Each carry pinion in a stroke counter needs a fixed support between two turning wheels. Datum: shaft axis and the end of the left wheel's hub, right positive. The two hub ends, 2.8 mm across, leave 0.15 mm between them; the wheels can give endways, and a spring closes the whole stack, supports included, with only 0.07 N. A 1.95 mm shaft rocks through. The pinion's axle stands 4.95 mm in front of the axis, pointing right, with a 1 mm tail and a head 1.8 mm across on the left, where the wheel's web lies at −0.15. The left wheel's inner teeth surround this space at 7.1 mm radius up to +0.8. The only way out is the gap between the rims, +0.8 to +1.05. At the back the housing has a groove, 2.05 mm wide, its floor 9.85 mm from the axis; this must keep the support from turning. Loads are light, and everything runs dry. Four per counter, 400,000 a year.

With 0.15 mm between the hubs this is a piece of strip. I stamp it from phosphor bronze, which bends well and does not rust. The plate is a 12 mm disc, shifted 0.6 mm forward: it surrounds the rivet head and still clears the inner teeth by 0.5 mm.

A tail 2 mm wide leaves at the back. Two 60° bends lift it by 0.85 mm before it reaches the teeth, so it runs through the middle of the rim gap with 0.05 mm on each side. The bends have 0.5 mm inside radius, over three times the thickness. The tail bears on the groove's sides and ends 9.65 mm from the axis, 0.2 mm short of the floor, because two bends scatter in length.

The 2 mm shaft hole and the 1 mm rivet hole are pierced together in the progressive die, since their distance sets the gears' mesh.

The part in FreeCAD (millimetres):

```python
"""Pinion carrier."""

from math import cos, radians, sin

import FreeCAD as App
import Part
from FreeCAD import Vector

FINE_PLAY = 0.05
WHEEL_PITCH = 3.2
WHEEL_W = 2.95
BORE_D = 2
WHEEL_HUB_D = 3.6
RIM_R = 8.1
CARRY_W, LOCK_W, WEB_T = 0.6, 0.6, 0.8  # from the left face: carry lug, locking groove, web
PINION_X = (RIM_R + WHEEL_HUB_D / 2) / 2
RIVET_D = 1
RIVET_HEAD_H = 0.1
CARRIER_T, CARRIER_R, CARRIER_X = 0.15, 6, -0.6
TAIL_W, TAIL_FROM, TAIL_BEND, TAIL_BEND_R = 2, 5.7, 60, 0.5
GROOVE_R, TAIL_GAP = 9.85, 0.2  # a tail bears on the groove's sides, and stays clear of its floor
TAIL_TO = GROOVE_R - TAIL_GAP
CARRIER_Z = CARRY_W + LOCK_W + WEB_T + RIVET_HEAD_H + FINE_PLAY  # from the left face of the wheel that it lies in
TAIL_RISE = (WHEEL_W + WHEEL_PITCH - CARRIER_T) / 2 - CARRIER_Z
TAIL_SLOPE_L = (TAIL_RISE - (2 * TAIL_BEND_R + CARRIER_T) * (1 - cos(radians(TAIL_BEND)))) / sin(radians(TAIL_BEND))

# steps along the tail's profile: inside of a bend, outside of a bend, slope
bend_x, bend_z = sin(radians(TAIL_BEND)), 1 - cos(radians(TAIL_BEND))
inner_x, inner_z = TAIL_BEND_R * bend_x, TAIL_BEND_R * bend_z
outer_x, outer_z = (TAIL_BEND_R + CARRIER_T) * bend_x, (TAIL_BEND_R + CARRIER_T) * bend_z
slope_x = TAIL_SLOPE_L * cos(radians(TAIL_BEND))


def point(x, z):
    return Vector(x, -TAIL_W / 2, z)


def bend(start, end, centre):
    outward = (start + end) * 0.5 - centre
    outward.normalize()
    middle = centre + outward * (start - centre).Length
    return Part.Arc(start, middle, end).toShape()


bend_end = TAIL_FROM + outer_x + slope_x + inner_x
lower_centre = point(TAIL_FROM, CARRIER_T + TAIL_BEND_R)
upper_centre = point(bend_end, TAIL_RISE - TAIL_BEND_R)

under = [
    point(0, 0),
    point(TAIL_FROM, 0),
    point(TAIL_FROM + outer_x, outer_z),
    point(bend_end - inner_x, TAIL_RISE - inner_z),
    point(bend_end, TAIL_RISE),
    point(TAIL_TO, TAIL_RISE),
]
over = [
    point(TAIL_TO, TAIL_RISE + CARRIER_T),
    point(bend_end, TAIL_RISE + CARRIER_T),
    point(bend_end - outer_x, TAIL_RISE + CARRIER_T - outer_z),
    point(TAIL_FROM + inner_x, CARRIER_T + inner_z),
    point(TAIL_FROM, CARRIER_T),
    point(0, CARRIER_T),
]
profile = Part.Wire([
    Part.makeLine(under[0], under[1]),
    bend(under[1], under[2], lower_centre),
    Part.makeLine(under[2], under[3]),
    bend(under[3], under[4], upper_centre),
    Part.makeLine(under[4], under[5]),
    Part.makeLine(under[5], over[0]),
    Part.makeLine(over[0], over[1]),
    bend(over[1], over[2], upper_centre),
    Part.makeLine(over[2], over[3]),
    bend(over[3], over[4], lower_centre),
    Part.makeLine(over[4], over[5]),
    Part.makeLine(over[5], under[0]),
])
tail = Part.Face(profile).extrude(Vector(0, TAIL_W, 0))

bore = Part.makeCylinder(BORE_D / 2, 2 * CARRIER_T, Vector(0, 0, -CARRIER_T))
rivet_hole = Part.makeCylinder(RIVET_D / 2, 2 * CARRIER_T, Vector(-PINION_X, 0, -CARRIER_T))

carrier = Part.makeCylinder(CARRIER_R, CARRIER_T, Vector(CARRIER_X, 0, 0))
carrier = carrier.fuse(tail).cut(bore).cut(rivet_hole).removeSplitter()

result = carrier
Part.show(result)
```
